- Holds two video antennas at the tail of a quadcopter and keeps the battery leads up between them.
- Datum: x to the nose, y left, z up from the ground.
- Support: two hexagon standoffs, 5 mm across flats, at (-76.3, ±16.1). They are free from z = 21 up to the top plate's underside at z = 36.
- Antennas: stem 3.2 mm across and 30 mm long, below a cap 14 mm across and 13.5 mm long. Each has a thin lead with a 2.3 mm plug on its end, which must pass through the mount. They change by hand.
- They should lean at least 35 degrees apart, clear of the metal plates.
- Keep clear of: propeller discs beyond y = ±38, and a battery ahead of x = -56 above the top plate.
- Two 4.2 mm battery leads run out over the middle.
- Load: 2 g an antenna, hard landings.
- 400 a year.

The antennas point in two directions at once, which suits printing in nylon powder better than any mould at 400 a year. Only the bores that grip are drilled afterwards.

Two collars, 9 mm high, slide over the standoffs up to the top plate. Their 5.6 mm bores are smaller than the hexagon's 5.8 mm corners, which bite in, so no screw is needed.

From each collar an arm leads inward and back to a socket 7.2 mm thick. The sockets rise at 40.5 degrees and splay 29 degrees from the tail, so the antennas stand 43 degrees apart. The caps stay within 29 mm of the middle, 9 mm clear of the blades.

The first 4 mm of each socket is bored 3.1 mm for the 3.2 mm stem, and a slit lets it spring. Deeper it widens to 3.7 mm, so only the mouth grips. The floor stops the stem but has a 2.6 mm hole for the plug.

A bridge joins the sockets under the battery leads and catches them if they sag.

The part in CadQuery (millimetres):

```python
"""Antenna mount."""

import math
import cadquery as cq

PLATE_T = 2.5
ARM_T = 5.5
ARM_Z = 8                                   # height of the skids
DECK_Z = ARM_Z + ARM_T                      # rear lower plate, on the arms
DECK_TOP = DECK_Z + PLATE_T
POST_SHORT = 20
ROOF_Z = DECK_TOP + POST_SHORT
TAIL_POST = (-76.3, 16.1)
COLLAR_D, COLLAR_BORE = 8.4, 5.6            # drilled; the standoff's six edges bite into it
MAST_MOUTH, MAST_SPLAY, MAST_RISE = (-90.8, 9.9, 38.4), 29, 40.5
MAST_SOCKET = 10
MAST_SOCKET_D = 7.2
MAST_BORE, MAST_GRIP, MAST_RELIEF, MAST_STOP, MAST_SLIT = 3.1, 4, 3.7, 2.6, (0.8, 6.5)      # the socket's drilled mouth is slit underneath, and springs
MAST_COLLAR_H = 9


def flipped(corners):
    return [(x, -y, *rest) for x, y, *rest in corners]


def pairs(*points):
    return [*points, *flipped(points)]


def polar(r, degrees):
    return r * math.cos(math.radians(degrees)), r * math.sin(math.radians(degrees))


def rounded(width, height):
    return cq.Sketch().rect(width, height).vertices().fillet(1.2)


def mast(side):
    """The plane of an antenna socket's mouth; z runs up the antenna."""
    flat, rise = polar(1, MAST_RISE)
    back, out = polar(flat, MAST_SPLAY)
    return cq.Plane(origin=(MAST_MOUTH[0], side * MAST_MOUTH[1], MAST_MOUTH[2]), xDir=(out, side * back, 0), normal=(-back, side * out, rise))


low = ROOF_Z - MAST_COLLAR_H
mount = (
    cq.Workplane("XZ", origin=(-86.3, 6, 31.6))
    .transformed(rotate=(0, 0, -MAST_RISE))
    .placeSketch(rounded(4.4, 3.4))
    .extrude(12)
)
for side in (1, -1):
    socket = cq.Workplane(mast(side)).circle(MAST_SOCKET_D / 2).extrude(-(MAST_SOCKET + 1))
    wing = [((TAIL_POST[0] - 0.8, side * (TAIL_POST[1] + 0.3), ROOF_Z - MAST_COLLAR_H / 2), 5.6, MAST_COLLAR_H - 0.4), ((-82.5, side * 12.2, 32), 4.2, 6.6), ((-86.5, side * 7.6, 33.6), 5, 5.4)]
    sections = [
        face.outerWire()
        for at, width, height in wing
        for face in rounded(width, height).moved(cq.Location(cq.Plane(origin=at, xDir=(-1, side, 0), normal=(-side, -1, 0))))
    ]
    mount = mount.union(socket).union(cq.Workplane(obj=cq.Solid.makeLoft(sections)))

# Collars that grip hexagon standoffs.
posts = cq.Workplane("XY", origin=(0, 0, low)).pushPoints(pairs(TAIL_POST))
mount = mount.union(posts.circle(COLLAR_D / 2).extrude(MAST_COLLAR_H))
posts = cq.Workplane("XY", origin=(0, 0, low)).pushPoints(pairs(TAIL_POST))
mount = mount.cut(posts.circle(COLLAR_BORE / 2).extrude(2 * MAST_COLLAR_H, both=True))

for side in (1, -1):
    mouth = mast(side)
    mount = (
        mount
        .cut(cq.Workplane(mouth).circle(MAST_BORE / 2).extrude(-MAST_GRIP))
        .cut(cq.Workplane(mouth).circle(MAST_STOP / 2).extrude(-(MAST_SOCKET + 3)))
        .cut(cq.Workplane(mouth).workplane(offset=-MAST_GRIP).circle(MAST_RELIEF / 2).extrude(-(MAST_SOCKET - MAST_GRIP)))
        .cut(cq.Workplane(mouth).center(0, side * MAST_SOCKET_D / 4).rect(MAST_SLIT[0], MAST_SOCKET_D / 2 + 1).extrude(-MAST_SLIT[1]))
    )

result = mount
```
